- Job: break a light beam when a turning wafer holder stands level, to allow the wafer's release.
- It turns with its holder about an axis; radii are from that axis, depths rearward from the floor of the holder's channel, in millimetres.
- Channel: 8.2 wide, 0.6 deep, running radially; M2 thread at radius 80.8; the holder is 2.4 thick there and ends at radius 94.
- Beam: 0.5 high, at radius 95.6 straight below the axis and at depth 2.4; it runs across the flag.
- The beam should be broken within about 8 degrees of level, and free elsewhere.
- Radial setting: about 1 mm outward, a little inward.
- A fixed sensor passes at depth 8.4, and the heads of its screws at 7.
- No load; clean room. Two per machine, 120 a year.

The beam lies just beyond the holder's end, so a flat strip with its tip bent back over that end will reach it. I cut it from 0.8 mm 304 by laser and fold it once; stainless needs no coating that could flake.

The strip is 8 wide, an easy fit in the channel. The tip lies between radius 95.2 and 96, so its 0.8 covers the 0.5 beam. At 8 degrees its outer corner is at 96 cos 8° + 4 sin 8° = 95.6, the middle of the beam, which sets the angle asked for. The tip reaches 5.4 deep, 3 past the beam, 3 short of the fixed sensor and 1.6 short of its screw heads.

A slot 8 by 2.4 lets the flag move 1.3 outward; inward it has 0.4 before the bend's inner radius meets the holder's edge. Behind the tip the strip narrows to a neck 5 wide.

The part in CadQuery (millimetres):

```python
"""Flag. Slides in its holder until its tip breaks the light barrier, within 8 degrees of level; origin on the roll axis."""

import cadquery as cq

CLEAR = {2: 2.4, 2.5: 2.9, 3: 3.4, 4: 4.5, 5: 5.5}
FLAG_W = 8
FLAG_T = 0.8
FLAG_FROM = 77
FLAG_TO = 96
FLAG_TIP = 6.2
FLAG_SLOT = (82.5, 8)
FLAG_NECK_X, FLAG_NECK_L, FLAG_NECK_W, FLAG_NECK_R = 91, 5, 5, 1


def flag_cutouts():
    """The slot for its screw, and the two notches that leave a neck behind the tip."""
    slot = cq.Workplane("XY").center(FLAG_SLOT[0], 0).slot2D(FLAG_SLOT[1], CLEAR[2]).extrude(FLAG_T)
    notches = (
        cq.Workplane("XY")
        .pushPoints([(FLAG_NECK_X, s * (FLAG_NECK_W + FLAG_W) / 2) for s in (-1, 1)])
        .rect(FLAG_NECK_L, FLAG_W)
        .extrude(FLAG_T)
        .edges("|Z")
        .fillet(FLAG_NECK_R)
    )
    return slot.union(notches)


inner, outer = (FLAG_TO - FLAG_T, 0), (FLAG_TO, FLAG_T)
flag = (
    cq.Workplane("XZ")
    .moveTo(FLAG_FROM, 0)
    .lineTo(inner[0] - FLAG_T, 0)
    .tangentArcPoint((inner[0], -FLAG_T), relative=False)
    .lineTo(inner[0], FLAG_T - FLAG_TIP)
    .lineTo(FLAG_TO, FLAG_T - FLAG_TIP)
    .lineTo(FLAG_TO, outer[1] - 2 * FLAG_T)
    .tangentArcPoint((outer[0] - 2 * FLAG_T, FLAG_T), relative=False)
    .lineTo(FLAG_FROM, FLAG_T)
    .close()
    .extrude(FLAG_W / 2, both=True)
    .cut(flag_cutouts())
)

result = flag
```
